In an artificial hand this shaft turns the cord drum and must lock against the cord's pull whenever the motor rests, with 0.85 N m at the drum and 173 N across it. Along the axis from its free end it carries a 3 × 7 × 3 mm bearing at 0, a pinion with a 3 mm bore from 3.2 to 5.7 mm, the drum with a 5 mm bore from 5.7 to 14 mm and a 2 mm cross pin at 8.8 mm, and a 5 × 11 × 3 mm bearing from 14 mm. From 17.2 to 20.3 mm a hard ring of 17 mm bore surrounds three sprung pairs of 2.5 mm rollers, 19 degrees either side of 0, 120 and 240 degrees; midway between the pairs, three 2 mm driving pins on a 4.2 mm radius reach down to 18.4 mm. Fingers on the pins' carrier stand round the head between the pairs, from 6.6 mm off the axis outward, and need 4 degrees of lead to free the rollers before the pins drive. It runs in grease, 100 a year.

The lock can be part of the shaft: a 12.4 mm head with six flats, against which the rollers wedge in the ring. Only the drum's cross pin then lies between drum and lock.

Each flat is 5.96 mm from the axis, and its normal stands 13 degrees from its pair's middle. That makes a wedge of 6 degrees where a roller touches both faces, which unloaded needs a friction of tan 3° = 0.052; greased steel has about 0.08 or more, and that leaves room for the parts to give under load. Three rollers share the load, each pressed with at most 0.85 / 3 / 0.0085 / 0.052 = 640 N. So the steel is a case-hardening grade: the head is hardened and its flats are ground, while the core stays tough.

The rest is turned in steps of 3 and 5 mm for the bearings, pinion and drum, with a cross hole for the drum's pin. Three 2.6 mm holes, 2 mm deep, take the driving pins. Their 0.3 mm of play each side is 4.1 degrees on the 4.2 mm radius, the lead that frees the rollers.

The part in CadQuery (millimetres):

```python
"""Output shaft. Its head is the cam of the back-drive lock. Its free end is at z = 49, and the head is up."""

import math
import cadquery as cq

THIRDS = (0, 120, 240)
PLANET_PIN = 2
LOCK_BORE = 17
LOCK_Z = (66.2, 69.3)
ROLLER_D = 2.5
ROLLER_ANGLE = 19
WEDGE_ANGLE = 6  # between cam flat and ring, where a roller touches both. Gears and lock are packed with lithium grease without solids
ROLLER_R = (LOCK_BORE - ROLLER_D) / 2
CAM_R = 6.2
DRIVE_PIN_R = 4.2
SHAFT_D = 5
SHAFT_END = 3
SHAFT_STEP = 54.7
MAIN_BEARING = (5, 11, 3)
MAIN_BEARING_Z = 63
END_BEARING_Z = 49
DRUM_Z = (55.3, 60.3)  # one dead turn and three live ones lie in one layer
DRUM_PIN_Z = sum(DRUM_Z) / 2
PRESS = 0.02
PULLEY_PIN = 2
DRILL_POINT = 0.3  # height of a 118 degree point, in diameters


CAM_FACE = ROLLER_R * math.cos(math.radians(WEDGE_ANGLE)) - ROLLER_D / 2
CAM_NORMALS = [a + side * (ROLLER_ANGLE - WEDGE_ANGLE) for a in THIRDS for side in (-1, 1)]
SHAFT_PROFILE = [(0, END_BEARING_Z), (SHAFT_END / 2 - 0.3, END_BEARING_Z), (SHAFT_END / 2, END_BEARING_Z + 0.3), (SHAFT_END / 2, SHAFT_STEP), (SHAFT_D / 2 - 0.3, SHAFT_STEP), (SHAFT_D / 2, SHAFT_STEP + 0.3),
                 (SHAFT_D / 2, MAIN_BEARING_Z + MAIN_BEARING[2]), (3, MAIN_BEARING_Z + MAIN_BEARING[2]), (3, LOCK_Z[0]), (CAM_R, LOCK_Z[0]), (CAM_R, LOCK_Z[1]), (0, LOCK_Z[1])]

shaft = cq.Workplane("XZ").polyline(SHAFT_PROFILE).close().revolve(360, (0, 0, 0), (0, 1, 0))

# cam flats
flat = cq.Workplane("XY", origin=(CAM_FACE, 0, LOCK_Z[0])).box(
    8 - CAM_FACE, 8, LOCK_Z[1] - LOCK_Z[0], centered=(False, True, False)
)
for a in CAM_NORMALS:
    shaft = shaft.cut(flat.rotate((0, 0, 0), (0, 0, 1), a))

# blind holes for the drive pins, with drill points
drive_d = PLANET_PIN + 0.6
drive_hole = (
    cq.Workplane("XZ", origin=(DRIVE_PIN_R, 0, LOCK_Z[1]))
    .polyline([(0, 0), (drive_d / 2, 0), (drive_d / 2, -2), (0, -2 - DRILL_POINT * drive_d)])
    .close()
    .revolve(360, (0, 0, 0), (0, 1, 0))
)
for a in THIRDS:
    shaft = shaft.cut(drive_hole.rotate((0, 0, 0), (0, 0, 1), a + 60))

# cross hole for the drum pin
drum_pin_hole = (
    cq.Workplane("YZ", origin=(0, 0, DRUM_PIN_Z))
    .circle((PULLEY_PIN - PRESS) / 2)
    .extrude(SHAFT_D, both=True)
)

result = shaft.cut(drum_pin_hole)
```
